- Closes the rear of an air cylinder and is the face that bolts to the customer's machine. Sizes run from that outer face (z = 0) and the bore axis.
- Barrel: 32 H8 bore beginning at z = 14, sealed by an O-ring 29 x 1.5. Outside it is 50 mm square, with two switch slots 9 mm apart in three sides and a port pad on the fourth; the cap carries on this outline.
- Four M10x1 screws on a 32 mm square, heads 15 mm across and 6.8 mm high; none may stand out of the face. The machine's bolts go into an M6 thread inside each screw.
- The machine's 6 mm locating pin enters 4 mm on the axis.
- Buffer ring 25.5 mm outside, 5 mm high, standing on z = 13.5; four lugs, 1 mm high, reach 13.9 mm radius.
- A bolt head on the piston, 11.5 mm across, comes to z = 11.9, and up to 1 mm closer in a knock.
- G1/8 port at z = 7.5, its seat 26.3 mm from the axis. It feeds a 32 mm piston at 500 mm/s.
- Load: 10 bar, and 3 kN on the buffer.
- Quantity: 5,000 a year.

Three things compete for the middle of this cap: the locating pin, the piston's bolt head and the air. A 16 mm recess, 11 mm deep from the spigot's face, takes the head with 2.2 mm around it and also spreads the air. Its floor is at z = 6, so 2 mm of metal remains above the 4 mm pin hole.

A 3 mm drilling continues the port into this recess, just above the floor. At full speed it carries 804 x 500 / 7.07 mm/s, or 57 m/s, which is moderate for compressed air.

The part is a slice of solid 6061 profile. Spigot, well and recess are turned; seats, pin hole and port are milled. The well is 27 mm wide, with a 28 mm undercut at its floor that catches the buffer's lugs. The screw seats are 7 mm deep, so the heads stay 0.2 mm below the face. Each screw takes 750 N of the knock.

The model, in CadQuery:

```python
"""Rear cap."""

import math
import cadquery as cq

BORE = 32
CAP_LENGTH = 14
CORNER_PITCH = 32  # the square of the four screws
CORNER = CORNER_PITCH / 2
GUIDE_CORNERS = [(CORNER, CORNER), (-CORNER, -CORNER)]
SCREW_CORNERS = [(-CORNER, CORNER), (CORNER, -CORNER)]
ALL_CORNERS = GUIDE_CORNERS + SCREW_CORNERS  # four screws hold the rear cap
RUNNING_PLAY = 0.04  # comes off the spigot
EDGE_BREAK = 0.3
LEAD_IN = 0.5
CAP_SIDE = 49.6
PAD_HEIGHT = 1.5
PAD_STOCK = 0.3  # on the solid profile, faced off to seat the fittings
PAD_TOP = 18
PAD_ROOT = 19.5
SLOT_PITCH = 9  # slots for 8-series proximity switches
SLOT_MOUTH = 5.4
SLOT_WIDTH = 6.5
SLOT_FLOOR = 20  # from the axis
SLOT_SHOULDER = 23.2
SLOT_LIP = 23.9
PROFILE_RADIUS = 0.4
G_EIGHTH = (9.728, 0.907, 8.8)  # ISO 228 G1/8
DRILL_POINT = 140  # degrees
TAP_LEAD = 3  # pitches at a tap's tip that cut no full thread
SEAT_D = 15.8
SEAT_DEPTH = 7
SEAT_RIM = 0.2  # chamfer
SEAT_LIP = 12.5  # from the axis; beyond it the thin corner is cut away
COLLAR_CLEARANCE = 10.5
SPIGOT_D = BORE - RUNNING_PLAY
SPIGOT_LENGTH = 3
CAP_OVERALL = CAP_LENGTH + SPIGOT_LENGTH
ORING_GROOVE_D, ORING_GROOVE_WIDTH = 29.6, 2  # at the spigot's root; 20% squeeze
WELL_D, WELL_DEPTH = 27, 3.5  # takes the buffer, with room for it to bulge
WELL_FLOOR = CAP_OVERALL - WELL_DEPTH
CATCH_D, CATCH_WIDTH = 28, 1.1  # undercut at the well's floor, for the buffer's lugs
PORT_FACE = CAP_SIDE / 2 + PAD_HEIGHT
PORT_FROM_END = 7.5  # a G1/8 fitting's 13 mm sealing ring lies wholly on the cap's faced pad
PORT_MOUTH = 0.15  # chamfer
PORT_THREAD = 8  # of full ISO 228 thread
PORT_TAPPED = PORT_THREAD + TAP_LEAD * G_EIGHTH[1]
PORT_DRILLED = 14
AIRWAY_D = 3
REAR_RECESS_D, REAR_RECESS_DEPTH = 16, 11  # air recess, with room for the piston screw
REAR_AIRWAY_END = REAR_RECESS_D / 2 - 1
CENTRING_D, CENTRING_DEPTH = 6, 4  # 6 H9


def tan(degrees):
    return math.tan(math.radians(degrees))


def point_length(d):
    """How far a drill's point runs beyond the full diameter."""
    return d / 2 / tan(DRILL_POINT / 2)


def profile_corners(side, pad):
    """The outline of an extrusion as (x, y): slots on three sides, the port pad on the fourth."""
    half = side / 2
    flank = [(SLOT_MOUTH / 2, half), (SLOT_MOUTH / 2, SLOT_LIP), (SLOT_WIDTH / 2, SLOT_SHOULDER), (SLOT_WIDTH / 2, SLOT_FLOOR)]
    slot = flank + [(-u, v) for u, v in reversed(flank)]
    slotted = [(middle + u, v) for middle in (SLOT_PITCH / 2, -SLOT_PITCH / 2) for u, v in slot]
    padded = [(PAD_ROOT / 2, half), (PAD_TOP / 2, half + pad), (-PAD_TOP / 2, half + pad), (-PAD_ROOT / 2, half)]
    corners = []
    for (c, s), face in (((1, 0), slotted), ((0, 1), padded), ((-1, 0), slotted), ((0, -1), slotted)):
        corners += [(u * c - v * s, u * s + v * c) for u, v in [(half, half)] + face]
    return corners


def turned(points):
    """A solid of revolution about Z from its half section, given as (radius, z)."""
    return cq.Workplane("XZ").polyline(points).close().revolve(360, (0, 0, 0), (0, 1, 0))


def hole(steps, mouth=0.0, point=False):
    """The room of a stepped hole that runs from z = 0 along +Z; steps are (diameter, depth)."""
    first = steps[0][0] / 2
    points, z = [(0, 0)] + [(first + mouth, 0)] * bool(mouth), mouth
    for d, depth in steps:
        points += [(d / 2, z), (d / 2, depth)]
        z = depth
    return turned(points + [(0, z + point * point_length(steps[-1][0]))])


def from_behind(tool, z):
    return tool.rotate((0, 0, 0), (1, 0, 0), 180).translate((0, 0, z))


def from_pad(tool):
    return tool.rotate((0, 0, 0), (0, 1, 0), 90).translate((-PORT_FACE, 0, PORT_FROM_END))


def is_outer_corner(edge):
    middle = edge.Center()
    return min(abs(middle.x), abs(middle.y)) > CAP_SIDE / 2 - 0.1


def is_seat_rim(edge):
    middle = edge.positionAt(0.5)
    return any(math.dist((middle.x, middle.y), corner) < SEAT_D / 2 + 1 for corner in ALL_CORNERS)


# z = 0 is the outer face
cap = cq.Workplane("XY").polyline(profile_corners(CAP_SIDE, PAD_HEIGHT + PAD_STOCK)).close().extrude(CAP_LENGTH)
cap = cap.edges("|Z").filter(lambda edge: not is_outer_corner(edge)).fillet(PROFILE_RADIUS)
cap = cap.edges("|Z").filter(is_outer_corner).fillet(CAP_SIDE / 2 - CORNER)
cap = cap.cut(cq.Workplane("YZ", origin=(-PORT_FACE, 0, 0)).rect(CAP_SIDE, CAP_SIDE).extrude(-2 * PAD_STOCK))

# spigot, O-ring groove and buffer's well
spigot, floor, groove_end = SPIGOT_D / 2, ORING_GROOVE_D / 2, CAP_LENGTH + ORING_GROOVE_WIDTH
cap = cap.union(turned([(0, CAP_LENGTH), (floor, CAP_LENGTH), (floor, groove_end), (spigot, groove_end),
                        (spigot, CAP_OVERALL - EDGE_BREAK), (spigot - EDGE_BREAK, CAP_OVERALL), (0, CAP_OVERALL)]))
well = hole([(WELL_D, WELL_DEPTH - CATCH_WIDTH), (CATCH_D, WELL_DEPTH)], LEAD_IN)
cap = cap.cut(from_behind(well, CAP_OVERALL))

# each seat opens through its corner
seat = (
    cq.Workplane("XY", origin=(CORNER, CORNER, 0))
    .circle(SEAT_D / 2)
    .extrude(SEAT_DEPTH)
    .union(cq.Workplane("XY").box(SEAT_D, SEAT_D, SEAT_DEPTH, centered=False).translate((SEAT_LIP, SEAT_LIP, 0)))
)
for angle in (0, 90, 180, 270):
    cap = cap.cut(seat.rotate((0, 0, 0), (0, 0, 1), angle))
cap = cap.faces("<Z").edges().filter(is_seat_rim).chamfer(SEAT_RIM)

screw_hole = hole([(COLLAR_CLEARANCE, CAP_LENGTH - SEAT_DEPTH)], EDGE_BREAK)
for x, y in ALL_CORNERS:
    cap = cap.cut(screw_hole.translate((x, y, SEAT_DEPTH)))

port = hole([(G_EIGHTH[0], PORT_TAPPED), (G_EIGHTH[2], PORT_DRILLED)], PORT_MOUTH, point=True)
cap = cap.cut(from_pad(port))

# pin hole, recess and airway
cap = cap.cut(hole([(CENTRING_D, CENTRING_DEPTH)], EDGE_BREAK))
recess = hole([(REAR_RECESS_D, REAR_RECESS_DEPTH - WELL_DEPTH)], EDGE_BREAK)
cap = cap.cut(from_behind(recess, WELL_FLOOR))
airway = hole([(AIRWAY_D, PORT_FACE - REAR_AIRWAY_END)], point=True)
cap = cap.cut(from_pad(airway))

result = cap
```
